- A tyre for the wheels of a 60 kg garden chipper, pulled by hand over lawn, gravel and paving.
- Datum: the wheel's centre and mid-plane.
- Rim: a bed 206 mm in diameter and 56 mm wide, with sides that flare to 58 mm apart at 215 mm diameter. The rim is 64 mm wide overall and made in one piece.
- Rolling diameter: about 254 mm, since the frame sets the axle 127 mm above the ground.
- Room: the frame tube's face lies 48 mm inboard of the mid-plane.
- Load: 300 N steady, 590 N on bumps.
- It must need no air and stay on the rim without glue.
- Outdoors, in sun and wet; 6,000 a year.

With no air allowed, the tyre is a solid ring of natural rubber, compression moulded. Its bore is 201.5 mm for a 206 mm bed, so it is stretched 2.2% when fitted and grips the rim by its own tension. Its flanks follow the rim's flare, 56 mm wide at the bed and 58 mm at 215 mm, which keeps it from walking sideways.

Above the rim it widens to 61 mm, which leaves 17.5 mm to the frame tube, then rounds in to a 46 mm tread. The tread is crowned by 1 mm. Five grooves, 8 mm apart and up to 3 mm deep, run round it. They narrow toward the bottom, so the split ring that forms the tread can draw out of them.

CAD program (CadQuery, mm):

```python
"""Tyre."""

import cadquery as cq

WHEEL_D = 254
RIM_D = 215
RIM_W = 64
WHEEL_WALL = 3
TREAD_W, GROOVES, GROOVE_PITCH, TYRE_BORE = 46, 5, 8, 201.5  # the tyre is stretched on

bed, rim, r, side, tread = TYRE_BORE / 2, RIM_D / 2, WHEEL_D / 2, RIM_W / 2 - WHEEL_WALL, TREAD_W / 2

tyre = (
    cq.Workplane("XZ")
    .moveTo(bed, 1 - side)
    .lineTo(bed, side - 1)
    .lineTo(rim, side)
    .lineTo(rim + 1, side + 1.5)
    .radiusArc((r - 1, tread), 25)
    .threePointArc((r, 0), (r - 1, -tread))
    .radiusArc((rim + 1, -side - 1.5), 25)
    .lineTo(rim, -side)
    .close()
    .revolve(360, (0, 0, 0), (0, 1, 0))
)

groove_profiles = (
    cq.Sketch()
    .push([(r - 0.5, (i - (GROOVES - 1) / 2) * GROOVE_PITCH) for i in range(GROOVES)])
    .trapezoid(4, 5, 80, angle=90)
)
grooves = cq.Workplane("XZ").placeSketch(groove_profiles).revolve(360, (0, 0, 0), (0, 1, 0))

result = tyre.cut(grooves)
```
